A reel's line counter takes its drive from the spool shaft through this first gear. Distances are from the shoulder that the shaft's ball bearing rests on. The bearing, 5 mm in bore with an inner ring 7.6 mm across, fills the first 4 mm, and nothing else keeps it on its shoulder. The 5 mm shaft has a flat, 2.0 mm from its axis, from 8.8 to 14 mm, where the shaft steps down to 4 mm, and a 2 mm cross pin passes through it at 12 mm. The gear meshes with a 44-tooth wheel of module 0.5, whose axis is 16.75 mm away and whose teeth lie between 8.8 and 10.6 mm. At assembly a plate with a 13 mm hole passes over everything on the shaft. It drives only the counter's own friction, in grease and some salt moisture. We need 30,000 a year.

A 16.75 mm centre distance with 44 teeth of module 0.5 leaves 23 teeth here. Their tips measure 12.5 mm, so the 13 mm hole passes over them.

The load is slight, so I mould the gear in plain nylon. Teeth 1.8 mm wide match the wheel. A flat in their bore takes the drive and stops at the end of the shaft's flat, which sets the gear's position; its top then lies 0.4 mm below the cross pin, which keeps it on.

The bearing needs holding as well, so a 7.5 mm hub reaches back 4.7 mm and ends 0.1 mm from it. The hub is smaller than the inner ring, so it never rubs on the part that stands still. Its bore is round, because the shaft there has no flat. This saves a spacer and a clip.

CAD program (CadQuery, mm):

```python
"""Counter pinion. Its hub keeps the ball bearing on the shaft's shoulder.

Z = 0 is the teeth's face toward the bearing, 8.8 mm from the shoulder, and +Z leads away from the bearing.
The constants in _Z count from the spool's middle, where the shoulder is at 26.
"""

import math
import cadquery as cq

PLAY = 0.2
PLATE_Z = 34.5
JOURNAL = 5
SHAFT_FLATS = (1.5, 2)
B695 = (5, 13, 4, 7.6)
MID_BEARING_Z = 26
FINE = 0.5
STEP_N = (44, 23)
STEP_W = 1.8
STEP_PITCH = 2.3
STEP_Z = [PLATE_Z + 0.3 + k * STEP_PITCH for k in range(3)]
DRAFT = math.tan(math.radians(0.5))


def polar(r, angle):
    return r * math.cos(math.radians(angle)), r * math.sin(math.radians(angle))


def teeth(module, count, pressure=20, backlash=0.12):
    """Involute spur teeth, the first on +x."""
    a, pitch = math.radians(pressure), module * count / 2
    base, root, tip = pitch * math.cos(a), pitch - module * 1.25, pitch + module
    involute = lambda t: math.tan(t) - t
    thickness = module * (math.pi / 2 - backlash)
    half = lambda r: math.degrees(thickness / (2 * pitch) + involute(a) - involute(math.acos(min(base / r, 1))))
    foot, step = max(base, root), 360 / count
    flank = (foot + tip) / 2
    outline = cq.Workplane("XY").moveTo(*polar(root, -half(foot)))
    for middle in (k * step for k in range(count)):
        if foot > root:
            outline = outline.lineTo(*polar(foot, middle - half(foot)))
        outline = (
            outline
            .threePointArc(polar(flank, middle - half(flank)), polar(tip, middle - half(tip)))
            .threePointArc(polar(tip, middle), polar(tip, middle + half(tip)))
            .threePointArc(polar(flank, middle + half(flank)), polar(foot, middle + half(foot)))
        )
        if foot > root:
            outline = outline.lineTo(*polar(root, middle + half(foot)))
        outline = outline.threePointArc(
            polar(root, middle + step / 2), polar(root, middle + step - half(foot))
        )
    return outline.close()


hub = MID_BEARING_Z + B695[2] + 0.1 - STEP_Z[0]

# bore with one flat
bore_r = (JOURNAL + 0.1) / 2
flat = SHAFT_FLATS[1] + 0.05
chord = math.sqrt(bore_r**2 - flat**2)
bore = (
    cq.Workplane("XY")
    .moveTo(-chord, flat)
    .threePointArc((0, -bore_r), (chord, flat))
    .close()
    .extrude(STEP_W)
)

# drafted hub, with a drafted hole that widens towards its open end
outer_r = (B695[3] - 0.1) / 2
inner_r = (JOURNAL + PLAY) / 2
narrowing = abs(hub) * DRAFT
sleeve = (
    cq.Workplane("XZ")
    .polyline([
        (inner_r - narrowing, 0),
        (outer_r, 0),
        (outer_r - narrowing, hub),
        (inner_r, hub),
    ])
    .close()
    .revolve(360, (0, 0), (0, 1))
)

gear = teeth(FINE, STEP_N[1]).extrude(STEP_W).cut(bore).union(sleeve)

result = gear
```
